M8 screws hold robot arms and a screen to the square tubes of a welded steel frame. Each screw crosses its tube, and this part supports it there.

- The tube is 40 mm square with 2 mm walls. The far wall has a 9 mm hole and the mounted unit lies against its outside.
- The near wall may be opened up to 16 mm.
- The screw's head, 13 mm across, must end up outside the near wall, where a key reaches it.
- The screw is tightened to 10 kN. The near wall must not be drawn in.
- The part must stay in place when the screw is out.
- Yearly need: 1,440.

A plain sleeve carries the clamping force from the screw's head past the near wall to the far one. Its length is 40 − 2 = 38 mm: it stands on the inside of the far wall and ends level with the outside of the near wall, where it is welded.

The bore is 9 mm for an M8. The outside is 14 mm, just more than the 13 mm head, so the head is fully seated once the weld is ground flush with the tube. This must be done before the screw goes in: only 0.5 mm of the sleeve's rim lies outside the head, and a bead left standing would reach under it and tilt it. The sleeve's section is π/4 × (14² − 9²) = 90 mm², and 10 kN gives 111 MPa. Under the head, 69 mm² carry 145 MPa. Both are below the 235 MPa yield of S235, which also welds readily to the tube.

It is sawn from tube and tumbled; no other feature is needed.

CAD program (FreeCAD, mm):

```python
"""Crush sleeve."""

import FreeCAD as App
import Part
from FreeCAD import Vector

TUBE = 40
TUBE_WALL = 2
SLEEVE_D = 14
CLEAR = {3: 3.4, 4: 4.5, 5: 5.5, 6: 6.6, 8: 9}

d = SLEEVE_D
inner = CLEAR[8]
z0 = 0
z1 = TUBE - TUBE_WALL

sleeve = Part.makeCylinder(d / 2, z1 - z0, Vector(0, 0, z0))
bore = Part.makeCylinder(inner / 2, z1 - z0, Vector(0, 0, z0))

result = sleeve.cut(bore)
Part.show(result)
```
